An underwater vehicle is trimmed by removable ballast at the four corners of its bottom plate, each piece weighing about 0.26 kg in water, and crews take it off at the quay when they add equipment. It lies on a flat 12 mm plastic plate with three 5.5 mm holes in a row, 20 mm apart, reached from below. From the middle hole there are 26 mm to a side plate, 56 mm along the row to a stay's foot and 59 mm up to a thruster. The water is fresh or salt, and 120 are needed a year.

Dense, cheap and slow to rust is all that this piece has to be, so it is a length of 316 flat bar, sawn, drilled and painted.

At 64 x 30 x 20 mm, less its holes, it holds 37 cm³. That is 0.30 kg in air and 0.26 kg in water. The bar lies along the row of holes and leaves 11 mm to the side plate and 24 mm to the stay's foot.

The three holes are threaded M5 right through. Screws come up from below into the steel, so there are no nuts to hold or drop when the weight is taken off. With 20 mm of thread, a screw can't strip the weight before it crushes the plastic.

The part in CadQuery (millimetres):

```python
"""Corner weight."""

import cadquery as cq

WEIGHT_SIZE = (64, 30, 20)
WEIGHT_PITCH = 20

WEIGHT_HOLES = [(k * WEIGHT_PITCH, 0) for k in (-1, 0, 1)]

result = (
    cq.Workplane("XY")
    .box(*WEIGHT_SIZE, centered=(True, True, False))
    .faces(">Z")
    .workplane(origin=(0, 0, WEIGHT_SIZE[2]))
    .pushPoints(WEIGHT_HOLES)
    .hole(5)
)
```
